Two screwdriver holes in a greased gearbox must be closed after assembly, against dust from outside and grease from inside. Each hole is 6.0 to 6.1 mm across in a web 1.1 to 1.5 mm thick. Outside the web lies a recess 8.7 mm across and 0.7 to 0.9 mm deep, and nothing may stand out of it. Inside, gear teeth pass 4.8 mm behind the recess's floor. The plug is pushed in by hand from outside and must not work loose. The gearbox gets warm. A year's need is 40,000.

A hole with 0.1 mm of scatter and a web of varying thickness call for something soft. NBR stands up to grease, and compression moulding suits so small a piece.

The neck is 6.8 mm across, so the hole squeezes it by about 11 %, which seals it. It is 1.5 mm long, enough for the thickest web. Behind it a bead of 7.2 mm springs open and holds the plug in. From there it tapers to 5.5 mm so that a thumb can start it in the hole. It ends 2.6 mm behind the recess's floor, 2.2 mm short of the teeth.

The head is 8.5 mm across and 0.7 thick. Where the recess is shallowest, it comes level with the wall to within a few hundredths.

The model, in FreeCAD:

```python
"""Hole plug."""

import math

import FreeCAD as App
import Part
from FreeCAD import Vector

ACCESS_D = 6
BUNG_D, BUNG_GRIP, BUNG_BEAD_D, BUNG_L, BUNG_HEAD_D, BUNG_HEAD_T = 6.8, 1.5, 7.2, 2.6, 8.5, 0.7  # the hole squeezes the neck by 11 %
LEAD_IN = 0.3

# half section in the XZ plane, with the head's top corner rounded
head_r = BUNG_HEAD_D / 2
arc_x, arc_z = head_r - LEAD_IN, BUNG_HEAD_T - LEAD_IN
mid = LEAD_IN * math.sqrt(0.5)
rounding = Part.Arc(
    Vector(arc_x, 0, BUNG_HEAD_T),
    Vector(arc_x + mid, 0, arc_z + mid),
    Vector(head_r, 0, arc_z),
).toShape()
outline = Part.makePolygon([
    Vector(head_r, 0, arc_z),
    Vector(head_r, 0, 0),
    Vector(BUNG_D / 2, 0, 0),
    Vector(BUNG_D / 2, 0, -BUNG_GRIP),
    Vector(BUNG_BEAD_D / 2, 0, -BUNG_GRIP - 0.2),
    Vector((ACCESS_D - 0.5) / 2, 0, -BUNG_L),
    Vector(0, 0, -BUNG_L),
    Vector(0, 0, BUNG_HEAD_T),
    Vector(arc_x, 0, BUNG_HEAD_T),
])
section = Part.Face(Part.Wire([rounding] + outline.Edges))

# as moulded; the bead comes out behind the wall
plug = section.revolve(Vector(0, 0, 0), Vector(0, 0, 1), 360)

result = plug
Part.show(result)
```
